Each end of a robot's tilt shaft carries a camera housing. Design the hub between them. The datum is the outside of the housing wall that faces the robot's middle, on the shaft's axis.

- Shaft: 19.97 mm across, ending 12 mm inside the housing. Near its end is a flat, 9 mm from the axis, from 2 to 10 mm inside. An O-ring sits in a groove 2 to 4 mm outside the face and must seal in the hub.
- Housing wall: a 35 mm hole and four 4.5 mm holes on a 44 mm circle, with a gasket 0.8 mm thick when squeezed.
- A fixed cover faces the hub, with a round recess 58 mm across whose floor is 9 mm outside the datum. In it, a slot at 22 mm radius takes a 4 mm stop pin, which one of the two hubs carries.
- A clutch limits the torque to 6 N m.
- Outdoors; both ends use the same part; 400 a year.

Everything here is round about one axis, so the hub is turned from 6061 bar, from both ends, and then drilled in a jig.

A 56 mm flange, 7.2 mm thick, backs the gasket and runs inside the 58 mm recess, 1 mm off its floor. Four M4 threads go through it, so the housing is screwed on from its own side. The screws go in with thread sealant, or rain would follow the threads past the gasket into the housing. A 34.6 mm boss fits the wall's 35 mm hole and centres the housing. The 20.02 mm bore slides on the shaft, and its 0.8 mm chamfer leads the O-ring in.

One M6 set screw in the boss presses on the flat. At 3 kN, friction there and on the bore opposite holds 0.15 x 3,000 x (9 + 10) mm = 8.6 N m, above the clutch's 6.

The flange's back has a tight 4 mm hole, 5 mm deep at 22 mm radius, for the stop pin. Both hubs get the hole, so there is only one part to stock.

The part in CadQuery (millimetres):

```python
"""Tilt hub."""

import cadquery as cq

GASKET_SET = 0.8
TIGHT_BORE = -0.02
STOP_PIN_D = 4
TILT_HUB = [(20.02, -8), (56, -8), (56, -GASKET_SET), (34.6, -GASKET_SET), (34.6, 12), (20.02, 12)]  # diameter, z
HUB_PCD = 44

hub = (
    cq.Workplane("XZ")
    .polyline([(d / 2, z) for d, z in TILT_HUB])
    .close()
    .revolve(360, (0, 0, 0), (0, 1, 0))
)
hub = hub.faces("<Z").edges(cq.selectors.RadiusNthSelector(0)).chamfer(0.8)
hub = hub.faces("<Z").edges(cq.selectors.RadiusNthSelector(-1)).chamfer(0.5)
hub = hub.faces(">Z").edges().chamfer(0.5)

# Threads at their major diameter
flange_screws = cq.Workplane("XY").polarArray(HUB_PCD / 2, 45, 360, 4).circle(4 / 2).extrude(-8)
hub_screw = cq.Workplane("YZ", origin=(17.3, 0, 6)).circle(6 / 2).extrude(-10)

stop_pin = (
    cq.Workplane("XY", origin=(HUB_PCD / 2, 0, TILT_HUB[0][1]))
    .circle((STOP_PIN_D + TIGHT_BORE) / 2)
    .extrude(5)
)

result = hub.cut(flange_screws).cut(hub_screw).cut(stop_pin)
```
